- Links a belt pulley to the hollow input of a reducer in a robot's base, with cables passing through the middle.
- Datum: the pulley's outer end, z = 0 upwards.
- Pulley: bore 35, from 0 to 15, with two set screws at 90°.
- Ball bearing: 35 bore, 7 wide, from 23 to 30.
- Grease seal: for a 38 mm shaft, lip between 70 and 77.
- Reducer input: smooth 35 bore from 82.5 upwards, at least 25 deep, and no key.
- A separate tube of 28.5 outside diameter stands inside the whole length.
- The shaft is joined to the reducer first, then lowered through the seal; bearing and pulley follow from below.
- 5 Nm at up to 4,000 rpm. 60 a year.

Seal, bearing and pulley have to pass over the lower end, so the diameters shrink downwards: 38 under the seal, a ground 35 for the bearing, and a little less for the pulley. A short ramp at the bottom of the 38 step opens the seal's lip for the last of the way. It starts at 36.8, from the square shoulder that the bearing needs. Alone it would have to start at about 35, because the free lip is 1 to 2 mm tighter than the shaft and can be cut on that edge. So the shaft goes through the seal in a fitting sleeve, an acetal tool that is turned once and used for every arm. It covers the lower 30 mm, bored 35.1, and 37.2 outside so that it stands 0.2 over the edge; its nose tapers to 34 below the shaft's end. Greased inside and out, it clings to the shaft on the way through the seal, and comes off from below before the bearing goes on.

The bore is 30.5, which leaves 1 mm round the tube and a wall of only 2.2 mm at the pulley. That is too thin for a keyseat. Two flats, 0.5 deep, take the set screws instead. At the top, 25 mm of shaft is ground 0.05 oversize and holds in the reducer by friction.

It is turned from C45, 107.5 long. The lip rubs at π × 0.038 × 4,000 / 60 = 8 m/s, so the shaft is hardened and ground there.

The part in CadQuery (millimetres):

```python
"""J1 shaft."""

import cadquery as cq

LEAD_IN = 0.5
JOURNAL = 0.005  # k5, ground
TIGHT = {14: 0.035, 24: 0.045, 28: 0.045, 29: 0.05, 35: 0.05}  # ground seats that hold by friction alone
SLIP = 0.04
SERVO_NOSE = 23
GEAR_HEIGHT, GEAR_BORE = 57, 35
FLAT, FLAT_ANGLES = 0.5, (0, 90)  # the hollow shaft is too thin for a key, and takes two set screws
BEARING_BORE, BEARING_WIDTH = 35, 7
J1_FACE = 166
INPUT_SEAL = 38
DECK_Z = 50


def tight(bore):
    return bore + TIGHT[bore]


J1_PULLEY_Z = DECK_Z - SERVO_NOSE
OUTSIDE = [
    (GEAR_BORE - SLIP, DECK_Z - J1_PULLEY_Z),
    (BEARING_BORE + JOURNAL, BEARING_WIDTH),
    (INPUT_SEAL, J1_FACE - GEAR_HEIGHT + 0.5 - DECK_Z - BEARING_WIDTH),
    (tight(GEAR_BORE), 25),
]  # a fitting sleeve, 37.2 outside, covers the two lower steps on the way through the seal
INSIDE = 30.5
SEALED = 2  # a seal's lip runs on the sealed step, which begins with a ramp and is hardened under the seal


def spun(points):
    """A solid of revolution about z through (radius, z)."""
    return cq.Workplane("XZ").polyline(points).close().revolve(360, (0, 0), (0, 1))


def length_of(steps):
    return sum(length for _, length in steps)


def stepped(steps, total, inside=False, sealed=None):
    """(radius, z) along steps, with a chamfer at both ends; the last step runs to the end."""
    points, z = [], 0
    for k, (d, length) in enumerate(steps):
        end = total if k == len(steps) - 1 else z + length
        points += [(d / 2 - 0.6, z), (d / 2, z + 1.5), (d / 2, end)] if k == sealed else [(d / 2, z), (d / 2, end)]
        z = end
    size = 0.3 if inside else LEAD_IN
    edge = size if inside else -size
    first, last = points[0][0], points[-1][0]
    return [(first + edge, 0), (first, size), *points[1:-1], (last, total - size), (last + edge, total)]


def turned():
    total = length_of(OUTSIDE)
    bore = stepped([(INSIDE, 0)], total, inside=True)
    return spun(stepped(OUTSIDE, total, sealed=SEALED) + bore[::-1])


def flat_of(step):
    """The set screw's flat on a step: its x, and from z to z."""
    d, length = OUTSIDE[step]
    start = length_of(OUTSIDE[:step])
    return round(d) / 2 - FLAT, start + (2 if step else 0), start + length - (0 if step else 2)


def make_j1_shaft():
    x, start, end = flat_of(0)
    flat = cq.Workplane("XY").box(2, x, end - start, centered=(True, True, False)).translate((x + 1, 0, start))
    piece = turned()
    for angle in FLAT_ANGLES:
        piece = piece.cut(flat.rotate((0, 0, 0), (0, 0, 1), angle))
    return piece


result = make_j1_shaft()
```
